A dust hose is carried over a machine by a wall arm of box-shaped links that swing sideways. This part is the top, and equally the bottom, of a link.

With the link's own pivot as datum and x along the link:
- At x = 0 a bronze bush, 12 outside and 6 long, is glued in. It turns on a fixed spacer.
- At x = 323 an M5 screw, with washers 15 across, clamps the next link's spacer to this part.
- Two side walls, 6 thick, stand from x = 78 to 264, their outer faces 140 apart. Each has a tab 70 long and 6 high, its middle at x = 171, to be glued into this part.
- Force along the part: up to 180 N, pull in the top one and push in the bottom one.
- Force across the part: the links and hose beyond rest on the bottom one at x = 323, with about 30 N. The link itself is borne at x = 0 by its bottom one, or in the arm's first link by its top one, with up to about 40 N.
- The arm should be light, as the machine drags it along.

Volume: 6,000 a year. Indoor use.

The main force lies in the plate's own plane, so thin sheet is enough. The 30 N at x = 323 bends the bottom plate where it stands out 59 beyond the side walls, with 30 x 59 / (140 x 6 x 6 / 6) = 2.1 MPa. The 40 N at x = 0 bends it more, as the plate stands out 78 there: 40 x 78 / (140 x 6 x 6 / 6) = 3.7 MPa. MDF breaks at about 20. I use 6 mm MDF, equal to the bush's length and the tabs' height, so both finish flush. It is laser cut, which gives close notches and holes in one pass. It is painted only once the link is glued, as glue holds poorly on paint; the bush's bore is kept free of paint.

Along the side walls the plate is 140 wide. Toward both pivots it tapers to 52, which saves mass and lets neighbouring links swing. Corners are rounded to 30. Each end stands 36 beyond its pivot.

The bush's hole is 12.1. At 180 N it presses on the board with 180 / (12 x 6) = 2.5 MPa. The screw's hole, 5.2, sees 180 / (5 x 6) = 6 MPa at most, and the washers' clamping takes part of that by friction.

The notches are 70.2 long and 6 deep, open at the edges. They set the side walls' place and squareness while the glue dries.

The part in build123d (millimetres):

```python
"""Link plate. Top or bottom of a link; the sides' tabs sit in its notches. It has a bush at its own pivot, and carries the next link's."""

from build123d import *

RIGHT = Vector(1, 0, 0)
UP = Vector(0, 0, 1)
ADD, CUT = Mode.ADD, Mode.SUBTRACT
BOTH = (1, -1)
BUSH_D = 12
HOSE_D = 106
LINK_PITCH, LINK_W, LINK_T, LINK_END = 323, 140, 6, 36
PIVOT_HOLE = 5.2
LINK_SIDE = (78, 264)
LINK_TAB = 70


def seat(at, out=UP, across=None):
    """A frame on a face: z points out of the work, x the way that across gives."""
    return Plane(origin=at, x_dir=across, z_dir=out)


def block(x, y, z, mode=ADD, on=Plane.XY):
    with Locations(on.location * Pos(min(x), min(y), min(z))):
        Box(max(x) - min(x), max(y) - min(y), max(z) - min(z), align=Align.MIN, mode=mode)


def rods(frames, d, z, mode=ADD):
    with Locations(*[f.offset(sum(z) / 2) for f in frames]):
        Cylinder(d / 2, max(z) - min(z), mode=mode)


def holes(frames, d, z):
    rods(frames, d, z, CUT)


def upright(points, z=0):
    return [seat((x, y, z), UP, RIGHT) for x, y in points]


TAB = (sum(LINK_SIDE) / 2 - LINK_TAB / 2, sum(LINK_SIDE) / 2 + LINK_TAB / 2)
nose = LINK_PITCH

half = [(-LINK_END, 26), (LINK_SIDE[0] - 8, LINK_W / 2)] + ([(LINK_SIDE[1] + 8, LINK_W / 2), (nose + LINK_END, 26)] if nose else [(LINK_SIDE[1], LINK_W / 2)])
with BuildPart() as plate:
    with BuildSketch() as outline:
        Polygon(*[(x, -y) for x, y in half], *reversed(half), align=None)
        fillet([v for v in outline.vertices() if v.X != LINK_SIDE[1]], 30)
    extrude(amount=LINK_T)
    for s in BOTH:
        block((TAB[0] - 0.1, TAB[1] + 0.1), (s * (LINK_W / 2 - LINK_T), s * LINK_W), (0, LINK_T), CUT)
    if not nose:
        holes(upright([(LINK_SIDE[1], 0)]), HOSE_D + 8, (0, LINK_T))
    holes([Plane.XY], BUSH_D + 0.1, (0, LINK_T))
    if nose == LINK_PITCH:
        holes(upright([(LINK_PITCH, 0)]), PIVOT_HOLE, (0, LINK_T))

result = plate.part
```
